A small drone's car-shaped top shell has a windscreen and two headlamp streaks that must glow from one circuit board beneath. This part fills all three openings. In mm: x right, y forward, z up from the floor.

- Windscreen opening: y 26.6 to 40, 35.4 wide; the roof there rises from about z 42 in front to 46.
- Streak openings: 1.3 wide, on arcs through (±10.2, 57.2), (±16.7, 48.3) and (±20.9, 35.8); the bonnet is near z 39.
- Shell wall: 1.2 thick.
- Two bosses of the shell, at (±9, 23.3), end at z 36.2; 1.7 mm screws come up into them.
- Light board: 28 x 17, middle at y 28.6, top face at z 35.2, with white diodes under the windscreen.
- It must go in from below and sit flush, or nearly so.
- Indoor and dry outdoor use, 0 to 40 °C; 50,000 a year.

Three separate windows would need three fixings, so I join them on one plate, 1 mm thick, between the shell's bosses and the light board. The two board screws then hold the lens as well. Polycarbonate passes light and stands knocks; a milky grade hides the single diodes.

The windscreen follows the roof's outer surface. I hollow it from below to a wall of about 1.2 mm, which avoids sink marks and leaves room for the diodes. Its sides start 0.03 mm inside the opening and lean further in toward the top, so it enters easily and the joint stays fine.

No diode sits under the headlamps. The plate runs forward on both sides and guides light to two upright ribs, 1.2 mm wide in the 1.3 mm slots. They stand 0.1 mm proud of the bonnet, so the streaks don't look sunken. A milky plate loses light on the way, so their glow must be tested. Everything draws upward, and a simple two-part mould makes it.

The model, in CadQuery:

```python
"""Light lens. Windscreen and both headlamp streaks, on one plate that guides the light."""

import math
import cadquery as cq

SMOOTH = -1
WALL = 1.0
SKIN = 1.2  # the wall of the top shell, and of wide floors
DRAFT = math.tan(math.radians(1))
CLEAR_D = 1.9
BONNET = [(75, 35.6, (10, 35.3), (11.3, 35.5), (21, 34.2, SMOOTH), (28, 31.6)),
          (66, 37.8, (13.6, 37.1), (14.9, 37.4), (22.5, 36.1, SMOOTH), (28, 33.4)),
          (56, 39.7, (17.2, 38.6), (18.6, 39.2), (24, 37.5, SMOOTH), (28, 34.2)),
          (46, 40.8, (19.6, 39.3), (21, 40.1), (25, 38.1, SMOOTH), (28, 34.2)),
          (36, 41.1, (21.6, 39.4), (22.7, 40.1), (25.7, 38, SMOOTH), (28, 34.2)),
          (26, 41, (22.5, 39.2), (23.6, 39.8), (25.9, 37.7, SMOOTH), (28, 34)),
          (16, 40.6, (23, 38.8), (24.1, 39.3), (26.1, 37.3, SMOOTH), (28, 33.8))]
CABIN = [(45, 12.5, 39.3), (41, 17, 41.8), (36, 20.6, 43.9), (29, 22.4, 45.7), (19, 22.9, 46.7), (6, 22.8, 47), (-8, 21.8, 46.9), (-20, 18.6, 46.4), (-31, 15.5, 45.8), (-42, 13, 45.2)]  # y, half width, roof
CABIN_FOOT_Z, CABIN_ARCH = 35, [(0.5, 0.93), (0.78, 0.7), (0.93, 0.36)]  # shares of its half width and height
WINDSCREEN = [(0, 40, SMOOTH), (8, 39.3, SMOOTH), (13.5, 37.1, SMOOTH), (18.1, 32.6, 1.3), (13.6, 26.4, 2), (6, 27.9, SMOOTH), (0, 28.1, SMOOTH)]
HEADLAMP, HEADLAMP_W = [(10.2, 57.2), (16.7, 48.3), (20.9, 35.8)], 1.3
LENS_Z, LENS_SCREW = 35.2, (9, 23.3)


def both(half):
    """A whole outline from its right half."""
    return list(half) + [(-p[0], *p[1:]) for p in reversed(half) if p[0]]


def outline(corners, inset=0.0):
    """The closed wire through the corners, with every side moved in by inset."""
    kinds = [c[2] if len(c) > 2 else 0 for c in corners]
    first = next(k for k, kind in enumerate(kinds) if kind != SMOOTH)
    kinds = kinds[first:] + kinds[:first]
    spots = [cq.Vector(*c[:2]) for c in corners[first:] + corners[:first]]
    sense = math.copysign(1, sum(a.cross(b).z for a, b in zip(spots, spots[1:] + spots[:1])))
    runs = []
    for a, b, c, kind in zip(spots[-1:] + spots[:-1], spots, spots[1:] + spots[:1], kinds):
        come, go = (b - a).normalized(), (c - b).normalized()
        across = cq.Vector(0, 0, sense).cross(come + go) * (1 / (1 + come.dot(go)))
        spot, bend = b + across * inset, math.copysign(1, come.cross(go).z * sense)
        if kind == SMOOTH:
            runs[-1].append(spot)
        elif kind == 0:
            runs += [[spot]] if not runs else [runs.pop() + [spot], [spot]]
        else:
            radius = max(kind - bend * inset, 0.2)
            leg = radius * math.sqrt(across.Length ** 2 - 1)
            middle = spot + across.normalized() * (bend * radius * (across.Length - 1))
            arc = (spot - come * leg, middle, spot + go * leg)
            runs += ([] if not runs else [runs.pop() + [arc[0]]]) + [arc, [arc[2]]]
    runs[-1].append(runs[0][0])
    return cq.Wire.assembleEdges([
        cq.Edge.makeThreePointArc(*r) if isinstance(r, tuple)
        else cq.Edge.makeLine(*r) if len(r) == 2
        else cq.Edge.makeSpline(r)
        for r in runs
    ])


def prism(corners, *levels):
    """An outline carried up through levels of (height, inset)."""
    wires = [outline(corners, inset).moved(cq.Location((0, 0, z))) for z, inset in levels]
    return cq.Workplane(obj=cq.Solid.makeLoft(wires, True))


def lengthwise(sections, inset):
    """A smooth body through sections of (y, right half)."""
    wires = [
        outline(both(half), inset).moved(cq.Location(cq.Vector(0, y, 0), cq.Vector(1, 0, 0), 90))
        for y, half in sections
    ]
    return cq.Workplane(obj=cq.Solid.makeLoft(wires))


def bonnet(inset):
    return lengthwise([(y, [(0, crown, SMOOTH), *spots, (spots[-1][0] + 0.5, 26)]) for y, crown, *spots in BONNET], inset)


def cabin(inset):
    def arch(w, top):
        shoulder = [(w * a, CABIN_FOOT_Z + (top - CABIN_FOOT_Z) * b, SMOOTH) for a, b in CABIN_ARCH]
        return [(0, top, SMOOTH), *shoulder, (w, CABIN_FOOT_Z), (w + 1, 27)]

    return lengthwise([(y, arch(w, top)) for y, w, top in CABIN], inset)


def headlamp(width, z0, z1, taper):
    """A streak with round ends along the headlamp arc."""
    spots = [cq.Vector(*p) for p in HEADLAMP]
    arc = cq.Edge.makeThreePointArc(*spots)
    centre, r = arc.arcCenter(), width / 2
    outer = [p + (p - centre).normalized() * r for p in spots]
    inner = [p - (p - centre).normalized() * r for p in spots]
    return (
        cq.Workplane("XY", origin=(0, 0, z0))
        .moveTo(outer[0].x, outer[0].y)
        .threePointArc(outer[1], outer[2])
        .threePointArc(spots[2] + arc.tangentAt(1) * r, inner[2])
        .threePointArc(inner[1], inner[0])
        .threePointArc(spots[0] - arc.tangentAt(0) * r, outer[0])
        .close()
        .extrude(z1 - z0, taper=taper)
    )


def windscreen_cap(inset, z):
    return prism(both(WINDSCREEN), (z, 0.03 + inset), (48, 0.17 + inset)).intersect(cabin(1.1 * inset))


plate = [(9.5, 41.8, 2.5), (12.8, 47, 3), (7.6, 56.8, 1), (10.6, 59.4, 1), (18.3, 49.4, 20), (22.8, 35.4, 2), (19, 26, 3), (11.5, 20.6, 2)]
streaks = (
    headlamp(HEADLAMP_W - 0.1, LENS_Z + WALL, 42, 0.6)
    .intersect(bonnet(-0.1))
    .mirror("YZ", union=True)
)
screw_holes = (
    cq.Workplane("XY", origin=(0, 0, LENS_Z))
    .pushPoints([LENS_SCREW, (-LENS_SCREW[0], LENS_SCREW[1])])
    .circle(CLEAR_D / 2)
    .extrude(WALL)
)
lens = (
    prism(both(plate), (LENS_Z, 0), (LENS_Z + WALL, WALL * DRAFT))
    .union(windscreen_cap(0, LENS_Z + WALL))
    .cut(windscreen_cap(SKIN, LENS_Z - 1))
    .union(streaks)
    .cut(screw_holes)
)

result = lens
```
